Joins a cylinder's piston rod to the linkage of a power clamp, and stops the stroke at the locked end. Distances are from the link pin's centre, along the rod.

1. Pin: in a bush 18.04 mm outside and 11.7 mm long, pressed in.
2. Links: one on each side, inner faces 12.2 mm apart, end radius 10.5 mm. They swing 79°, from square to the rod toward the front.
3. Piston rod: shoulder at 44 mm, M12×1.25 for 15 mm, then a plain 9.5 mm tip 9 mm long. It must not unscrew.
4. Stop: a hard flat face 15 mm in front, with a 7 mm hole for a release punch.
5. A crank hub turns 16.5 mm from the rod's axis. The crank's eye, at the links' far end, comes within 17.2 mm of the pin's centre.
6. Load: 1.9 kN pushing, 1.8 kN pulling. Two rollers on the pin, 25.4 mm across and 20.2 mm apart, take all side force.

2,000 a year.

With side force taken elsewhere, the loads are small and C45 without hardening will do. I turn the piece from bar at 24 mm diameter, which passes the crank hub with 4.5 mm to spare, then mill the rest.

The front is a tongue 12 mm thick, 0.1 mm clear of each link. The bush's bore leaves 3 mm of wall on each side at mid-thickness; the bar's round thins it to 1.4 mm at the tongue's faces, and the bore's chamfer to 0.9 mm. Pulling with 1.8 kN loads 2 × 29.5 mm², about 31 MPa. The tongue's shoulder starts 12.5 mm behind the pin, 2 mm beyond the link ends.

The nose is bevelled to a 12 mm face. Its corners, 16.2 mm from the pin, clear the crank's eye, and the punch still meets solid steel. The rear is tapped M12×1.25, 16 mm deep, and drilled to 26 mm to take the rod's tip. Two flats clear the rollers; an M4 screw from one bears on that plain tip and leaves the thread unmarked.

The model, in build123d:

```python
"""Rod end."""

import math
from build123d import *

EDGE = 0.5
POINT = 140  # drill points
WEB = 12
BUSH_D = 18
ROD_END_D, ROD_END_FLATS, ROD_END_NOSE, ROD_END_L, TONGUE_L, NOSE_BEVEL = 24, 20, 15, 44, 12.5, 6
ROD_END_TAP = 16
ROD_END_DRILL = 26
LOCK_X = 23
LOCK_SCREW = 4
ROD_THREAD = 12
TAP_DRILL = {4: 3.3, 5: 4.2, 6: 5, 8: 6.8, 10: 8.5, 12: 10.8}


def section(points, axis="X"):
    """The half section of a round piece through points (along the axis, diameter)."""
    with BuildSketch(Plane.XY if axis == "X" else Plane.ZX) as half:
        Polygon(*[(along, d / 2) for along, d in points], align=None)
    return half.sketch


def hole(*steps, mouth=EDGE):
    """A drilled hole down from z = 0 in steps (diameter, depth), with a chamfered mouth and the drill's point."""
    d, depth = steps[-1]
    points, top = [(0, 0), (0, steps[0][0] + 2 * mouth)], mouth
    for step_d, step_depth in steps:
        points += [(-top, step_d), (-step_depth, step_d)]
        top = step_depth
    points.append((-depth - d / 2 / math.tan(math.radians(POINT / 2)), 0))
    with BuildPart() as form:
        revolve(section(list(dict.fromkeys(points)), "Z"), Axis.Z)
    return form.part


def tapped(size, thread, drill):
    return hole((size, thread), (TAP_DRILL[size], drill))


with BuildPart() as end:
    revolve(section([(-ROD_END_NOSE, 0), (-ROD_END_NOSE, ROD_END_D - 2 * NOSE_BEVEL), (NOSE_BEVEL - ROD_END_NOSE, ROD_END_D),
                     (ROD_END_L - EDGE, ROD_END_D), (ROD_END_L, ROD_END_D - 2 * EDGE), (ROD_END_L, 0)]), Axis.X)
    # tongue and flats
    with BuildSketch(Plane.XZ):
        Rectangle(2 * ROD_END_NOSE, WEB)
        with Locations((TONGUE_L, 0)):
            Rectangle(ROD_END_L, ROD_END_FLATS, align=(Align.MIN, Align.CENTER))
    extrude(amount=ROD_END_D, both=True, mode=Mode.INTERSECT)
    with Locations([Plane((0, 0, side * WEB / 2), z_dir=(0, 0, side)) for side in (-1, 1)]):
        add(hole((BUSH_D, WEB / 2)), mode=Mode.SUBTRACT)
    with Locations(Plane.YZ.offset(ROD_END_L)):
        add(tapped(ROD_THREAD, ROD_END_TAP, ROD_END_DRILL), mode=Mode.SUBTRACT)
    with Locations((LOCK_X, 0, ROD_END_FLATS / 2)):
        add(hole((LOCK_SCREW, ROD_END_FLATS / 2 - 3)), mode=Mode.SUBTRACT)

result = end.part
```
